When a drone lands on one skid, a leg pushes one frame rib up and pulls its neighbour down. This part stands between the two ribs, above the landing gear, and stops that gap from racking.

Heights are from the belly plate's upper face; sideways places are from the middle of the gap.
- Ribs: 5 mm thick, 60° apart, with upright inner edges 100 mm from the craft's centre, each with an M3 thread at 23 mm. Below 13.5 mm the edges round into the ribs' feet, which run on inward.
- Belly plate: flat, at 0, with no holes to spare here.
- Equipment tray: its underside is at 41 mm. Three M3 screws come down through it at -28, 0 and 28 mm, on a line 81.5 mm from the craft's centre. Nobody can reach under the tray once it is on.
- Load: about 600 N from a cross tube, all on one side. It acts at the skid, 296 mm from the craft's middle, and the tube rests on the ribs 42 mm to either side of the middle. So one rib is pushed up with 600 x (296 + 42) / 84 = 2,400 N, and the other is pulled down with 600 x (296 - 42) / 84 = 1,800 N.
- Dry, with vibration from the rotors.
- 200 a year.

Racking is resisted best by a plate that is held on all four sides. The web fills the 41 mm between belly plate and tray, and an ear at each end, bent 30°, lies against a rib's edge.

Top and bottom are folded into flanges, 80 mm wide with 10 mm flats. The upper one points inward, under the tray's screws. Since nobody can hold a nut there, it has three 4.2 mm holes for clinch nuts. The lower one points outward and has no holes, because it is bonded to the belly plate. Flanges on opposite sides make a Z, which a brake folds without trapping the sheet.

The ears are 18 mm wide, to give the bond on the rib some area beside the single screw.

1 mm 5052 folds without cracking, but its strength isn't proven. The load racks the gap with (2,400 + 1,800) / 2 = 2,100 N. If an ear took all of that, its shear stress would be 2,100 / (18 x 1) = 117 MPa, and 5052-H32 yields in shear at about 110 MPa. The rest of the frame takes a share that isn't worked out here. So load one bonded frame with 600 N on one leg before the batch is made; if an ear stays bent, the sheet must be 1.5 mm, which brings the stress down to 78 MPa. WEB_NUT_R must then be fixed at 81.5 mm, or the clinch nuts move 1 mm inward and miss the tray's screws. Three 16 mm holes lighten it near mid-height. The ears and the upper flange are drilled in a jig after folding.

CAD program (CadQuery, mm):

```python
"""Cross web. x runs along it from the middle of the gap, y up and z outward.
y = 0 is the plane of the arms, 79 mm above the belly plate's upper face; z = 0 is the web's inner face, 87.5 mm from the craft's centre."""

import math
import cadquery as cq


def sin(a):
    return math.sin(math.radians(a))


def cos(a):
    return math.cos(math.radians(a))


def tan(a):
    return math.tan(math.radians(a))


M3_CLEAR = 3.4
SIDE_R = 78
SKIN_BOND = 1  # the line of elastic adhesive between the body's skin and the belly plate
FLOOR_Z = -SIDE_R - SKIN_BOND
RIB_POST = 100
TRAY_Z = -38
POST_SCREW = -56
TIE_T = 1
EAR = 3.8
EAR_TIP = 4.5
WEB_CORNER = RIB_POST * sin(30) - EAR * cos(30)
WEB_EAR, WEB_FLANGE, WEB_HOLE, WEB_NUTS, CLINCH_D = 18, (80, 10), 16, (-28, 0, 28), 4.2


def folded_leg(width, length, angle, thick, radius):
    """A bend and the flat leg beyond it, with a round tip. The bend starts on the x axis and runs on along y; a positive angle folds up."""
    height, way = (thick + radius, 1) if angle > 0 else (-radius, -1)
    bend = (
        cq.Workplane("XZ")
        .rect(width, thick, centered=(True, False))
        .revolve(abs(angle), (0, height), (way, height))
    )
    leg = (
        cq.Workplane("XY")
        .rect(width, length, centered=(True, False))
        .extrude(thick)
        .edges("|Z and >Y")
        .fillet(2)
        .rotate((0, 0, height), (way, 0, height), abs(angle))
    )
    return bend.union(leg)


def web_sheet():
    """Stands between two ribs over a cross tube, and takes the roll of a landing on one skid into belly plate and tray."""
    bend, top, foot = WEB_CORNER - 2 * TIE_T * tan(15), TRAY_Z - 2 * TIE_T, FLOOR_Z + 2 * TIE_T
    sheet = (
        cq.Workplane("XY", origin=(0, (top + foot) / 2, 0))
        .rect(WEB_FLANGE[0], top - foot)
        .extrude(TIE_T)
        .union(cq.Workplane("XY", origin=(0, POST_SCREW, 0)).rect(2 * bend, WEB_EAR).extrude(TIE_T))
        .cut(
            cq.Workplane("XY")
            .pushPoints([(x, POST_SCREW) for x in WEB_NUTS])
            .circle(WEB_HOLE / 2)
            .extrude(TIE_T)
        )
    )

    ear = folded_leg(WEB_EAR, EAR - 2 * TIE_T * tan(15) + EAR_TIP, -30, TIE_T, TIE_T)
    for side in (1, -1):
        sheet = sheet.union(
            ear.rotate((0, 0, 0), (0, 0, 1), -90 * side).translate((side * bend, POST_SCREW, 0))
        )

    upper = folded_leg(*WEB_FLANGE, -90, TIE_T, TIE_T).translate((0, top, 0))
    lower = (
        folded_leg(*WEB_FLANGE, 90, TIE_T, TIE_T)
        .rotate((0, 0, 0), (0, 0, 1), 180)
        .translate((0, foot, 0))
    )
    return sheet.union(upper).union(lower)


web = web_sheet()

# screw holes in the ears, square to the ribs' edges
for side in (1, -1):
    mouth = cq.Plane(
        origin=(side * RIB_POST * sin(30), POST_SCREW, TIE_T - EAR * sin(30)),
        xDir=(0, 1, 0),
        normal=(side * sin(30), 0, cos(30)),
    )
    web = web.cut(cq.Workplane(mouth).circle(M3_CLEAR / 2).extrude(-2 * TIE_T))

# the clinch nuts' holes in the upper flange
web = web.cut(
    cq.Workplane("XZ", origin=(0, TRAY_Z - TIE_T, 0))
    .pushPoints([(x, -TIE_T - WEB_FLANGE[1] / 2) for x in WEB_NUTS])
    .circle(CLINCH_D / 2)
    .extrude(-2 * TIE_T)
)

result = web
```
